Hole depth on a boring machine is set by a screw that the advancing carriage runs against. This part holds the screw on the bed's deck. The datum is the middle between two M8 threads in the deck, 56 mm apart across the travel.
- Depth screw: M10 × 1.25, parallel to the travel, 32 mm above the deck. A lock nut, 16 mm across flats, tightens against the part's front side.
- Carriage: comes from behind, to 30 mm behind the datum at the deepest setting. It clears the deck by only 10 mm.
- Rubber bellows on both sides leave 98 mm of width.
- Force: 780 N forward along the screw, ten times a minute, with a light knock.
- Settings must not drift; wood dust everywhere.
- 300 a year.

The carriage pushes the screw forward, so the part tends to tip over its front edge. The base therefore runs 20 mm ahead of its two screws: 780 N × 32 mm / 20 mm is 1.25 kN, or about 620 N on each.

Base and post are one sand casting. Ductile iron takes repeated knocks without cracking, and 300 a year repay the pattern.

The post is 30 mm wide and about 20 mm thick. Strength would allow less: at its foot, 780 × 18.5 / (30 × 22.5² / 6) is only 6 MPa. The thickness gives the M10 screw two diameters of thread, which guides it well and wears slowly.

The post's front is milled flat from 18 mm up, square to the thread, so the lock nut bears evenly and turns clear of the base.

The base is 80 mm wide, which fits between the bellows. It ends 24 mm behind the datum, 6 mm short of the carriage. Its sole is milled.

CAD program (CadQuery, mm):

```python
"""Stop seat. The origin is on the deck, 20 mm behind the middle between the two M8 threads; the front is toward -X."""

import cadquery as cq

BOTH = (-1, 1)
CLEAR = {4: 4.5, 5: 5.5, 6: 6.6, 8: 9, 10: 11, 14: 14.5}
OUTER_DRAFT = 1
CAST_R = 3
STOCK = 2.5
SPOT_D = 17
SPOT_DEPTH = 1.5
SEAT_BASE = (40, 80, 12)
SEAT_POST = (20, 30, 46)
SEAT_BOLT_Y = 28
SEAT_FACE_H = 18
STOP_H = 32


def block(xs, ys, zs):
    size = [b - a for a, b in (xs, ys, zs)]
    return cq.Workplane("XY", origin=(xs[0], ys[0], zs[0])).box(*size, centered=False)


def drafted(xs, width, z, length, r):
    """A cast form with rounded corners that narrows upwards from z."""
    return (
        cq.Workplane("XY", origin=(sum(xs) / 2, 0, z))
        .sketch()
        .rect(xs[1] - xs[0], width)
        .vertices()
        .fillet(r)
        .finalize()
        .extrude(length, taper=OUTER_DRAFT)
    )


def stop_seat_casting():
    root = SEAT_BASE[2] + SPOT_DEPTH
    base = drafted((-SEAT_BASE[0], CAST_R + 1), SEAT_BASE[1], -STOCK, root + STOCK, 5)
    post = drafted((-SEAT_POST[0] - STOCK, 0), SEAT_POST[1], root, SEAT_POST[2] - root, 4)
    post = post.faces(">Z").edges().fillet(CAST_R)
    # Fillets the root of the post
    around_post = cq.selectors.BoxSelector(
        (-SEAT_POST[0] - STOCK - 1, -SEAT_POST[1] / 2 - 1, root - 0.5),
        (1, SEAT_POST[1] / 2 + 1, root + 0.5),
        boundingbox=True,
    )
    return base.union(post).edges(around_post).fillet(CAST_R)


seats = [(-SEAT_BASE[0] / 2, s * SEAT_BOLT_Y) for s in BOTH]
stop = (
    stop_seat_casting()
    .cut(block((-SEAT_BASE[0] - 5, 10), (-SEAT_BASE[1], SEAT_BASE[1]), (-2 * STOCK, 0)))
    .cut(
        block(
            (-SEAT_BASE[0], -SEAT_POST[0]),
            (-SEAT_POST[1] / 2, SEAT_POST[1] / 2),
            (SEAT_FACE_H, SEAT_POST[2]),
        )
    )
    .copyWorkplane(cq.Workplane("XY", origin=(0, 0, SEAT_BASE[2] + SPOT_DEPTH)))
    .pushPoints(seats)
    .cboreHole(CLEAR[8], SPOT_D, SPOT_DEPTH)
    .copyWorkplane(cq.Workplane("YZ", origin=(0, 0, STOP_H)))
    .hole(10, SEAT_POST[0])  # M10 x 1.25
)

result = stop
```
